- Passes the stroke of a hoist's hand lever to a pair of drive links. Datum: shaft axis, y along the lever.
- y = 0: 13.9 mm shaft that must turn with the lever, in bushes whose faces stand 51.6 mm apart.
- y = 30: 13.9 mm pin of the drive links, whose inner faces are 41 mm apart. They carry up to 36 kN together in an overload.
- y = 58: 14.04 mm pivot pin of the hand lever's fork. The prongs end in a 12.5 mm radius round it.
- y = 85: 8.45 mm overload pin, pushing across the lever with up to 27 kN before it breaks. The fork must then swing freely.
- The fork's slot is 10.5 mm wide and ends 34.5 mm from the pivot.
- Reversing load at every stroke; outdoors, oiled. 1,200 a year.

The section through the pivot hole decides the steel. The overload pin puts 27 kN × 27 mm = 730 N·m there, on a tongue 10 mm thick and 27 mm wide with a 14.15 mm hole: about 700 MPa. That takes 42CrMo4, hardened and tempered. The thick hub and thin tongue make an investment casting sensible at this number; the holes are drilled and reamed.

The tongue's end is an arc of 34 mm round the pivot, so the fork can swing past it once the pin has gone. The 24 mm thick body ends in a 13.5 mm radius round the drive links' pin, 2 mm clear of the prongs. At the tongue's root a 2 mm radius eases the step.

The hub is 51.2 mm long, 0.2 mm short of each bush, and a 4 mm cross hole pins the shaft.

The tight spot is the 2.7 mm wall beyond the overload pin's hole. The load runs across the tongue, not toward that wall.

The model, in FreeCAD:

```python
"""Intermediate lever."""

from math import sqrt
import FreeCAD as App
import Part
from FreeCAD import Vector

PLATE, LEVER_T, GAP = 5, 6, 0.25
LOWER_JAW_HALF = 14
INNER = LOWER_JAW_HALF + GAP  # from the middle plane to other levers of the hoist, which lie inside the drive links
OUTER = INNER + LEVER_T + GAP  # from the middle plane to the inner faces of the drive links
PIN_D = 14
PLAY = 0.1
LEAD = 0.5
CAST_ROOT_R = 0.8
DRIVE_ARM = 30
FORK_PIVOT = 58
SHEAR_AT = 85
TONGUE_END = 92
TONGUE_HALF, TONGUE_R, TONGUE_ROOT_R = 13, 3, 2  # 1.5 d beside the shear pin, which pushes across the tongue
FORK_W = 27
FORK_T = 24
TONGUE_T = 10
SHEAR_D = 8.5
LEVER_SHAFT_D = 14
SHAFT_PIN_D = 4
BUSH_FACE = OUTER + PLATE + 0.3
LEVER_FLANGE_D = 22
HUB_HALF = BUSH_FACE - 0.2


def flank(a, b):
    """The ends of the straight line that touches two (y, radius) discs on their +x side."""
    (ya, ra), (yb, rb) = a, b
    rise = (ra - rb) / (yb - ya)
    run = sqrt(1 - rise**2)
    return [Vector(ra * run, ya + ra * rise, 0), Vector(rb * run, yb + rb * rise, 0)]


INTERMEDIATE_HOLES = [((0, 0), LEVER_SHAFT_D), ((0, DRIVE_ARM), PIN_D), ((0, FORK_PIVOT), PIN_D + 0.15), ((0, SHEAR_AT), SHEAR_D + PLAY)]


def prism(curves, thickness):
    """A closed outline in the XY plane, extruded evenly to both sides of it."""
    face = Part.Face(Part.Wire([c.toShape() for c in curves]))
    face.translate(Vector(0, 0, -thickness / 2))
    return face.extrude(Vector(0, 0, thickness))


def tongue_blank():
    """The tongue, from inside the drive boss to its rounded end."""
    r = FORK_W / 2
    p0, p1 = flank((DRIVE_ARM, r - 1), (FORK_PIVOT, r))
    p2, p3 = flank((FORK_PIVOT, r), (SHEAR_AT, TONGUE_HALF))
    q0, q1, q2, q3 = [Vector(-p.x, p.y, 0) for p in (p0, p1, p2, p3)]
    end = Part.makeCylinder(TONGUE_END - FORK_PIVOT, TONGUE_T, Vector(0, FORK_PIVOT, -TONGUE_T / 2))
    tongue = prism(
        [
            Part.LineSegment(p0, p1),
            Part.Arc(p1, Vector(r, FORK_PIVOT, 0), p2),
            Part.LineSegment(p2, p3),
            Part.Arc(p3, Vector(0, SHEAR_AT + TONGUE_HALF, 0), q3),
            Part.LineSegment(q3, q2),
            Part.Arc(q2, Vector(-r, FORK_PIVOT, 0), q1),
            Part.LineSegment(q1, q0),
            Part.LineSegment(q0, p0),
        ],
        TONGUE_T,
    ).common(end)
    uprights = [e for e in tongue.Edges if e.BoundBox.ZLength > TONGUE_T / 2]
    corners = sorted(uprights, key=lambda e: e.CenterOfMass.y)[-2:]
    return tongue.makeFillet(TONGUE_R, corners)


def intermediate_casting():
    """Hub on the lever shaft, boss for the drive links, and a tongue for the fork; y runs along it."""
    r = FORK_W / 2
    hub = Part.makeCylinder(LEVER_FLANGE_D / 2, 2 * HUB_HALF, Vector(0, 0, -HUB_HALF))
    hub = hub.makeChamfer(LEAD, [e for e in hub.Edges if isinstance(e.Curve, Part.Circle)])
    lever = prism(
        [
            Part.LineSegment(Vector(r, 0, 0), Vector(r, DRIVE_ARM, 0)),
            Part.Arc(Vector(r, DRIVE_ARM, 0), Vector(0, DRIVE_ARM + r, 0), Vector(-r, DRIVE_ARM, 0)),
            Part.LineSegment(Vector(-r, DRIVE_ARM, 0), Vector(-r, 0, 0)),
            Part.Arc(Vector(-r, 0, 0), Vector(0, -r, 0), Vector(r, 0, 0)),
        ],
        FORK_T,
    )
    lever = lever.fuse(hub).removeSplitter()
    hub_roots = [
        e
        for e in lever.Edges
        if isinstance(e.Curve, Part.Circle)
        and abs(e.Curve.Radius - LEVER_FLANGE_D / 2) < 0.01
        and abs(abs(e.CenterOfMass.z) - FORK_T / 2) < 0.01
    ]
    lever = lever.makeFillet(CAST_ROOT_R, hub_roots)

    def tongue_root(edge):
        centre = edge.CenterOfMass
        return (
            isinstance(edge.Curve, Part.Circle)
            and abs(abs(centre.z) - TONGUE_T / 2) < 0.01
            and centre.y < DRIVE_ARM + r
        )

    casting = lever.fuse(tongue_blank()).removeSplitter()
    return casting.makeFillet(TONGUE_ROOT_R, [e for e in casting.Edges if tongue_root(e)])


result = intermediate_casting()
for (x, y), d in INTERMEDIATE_HOLES:
    result = result.cut(Part.makeCylinder(d / 2, 2 * HUB_HALF + 2, Vector(x, y, -HUB_HALF - 1)))
result = result.cut(Part.makeCylinder(SHAFT_PIN_D / 2, FORK_W + 1, Vector(-(FORK_W + 1) / 2, 0, 0), Vector(1, 0, 0)))
Part.show(result)
```
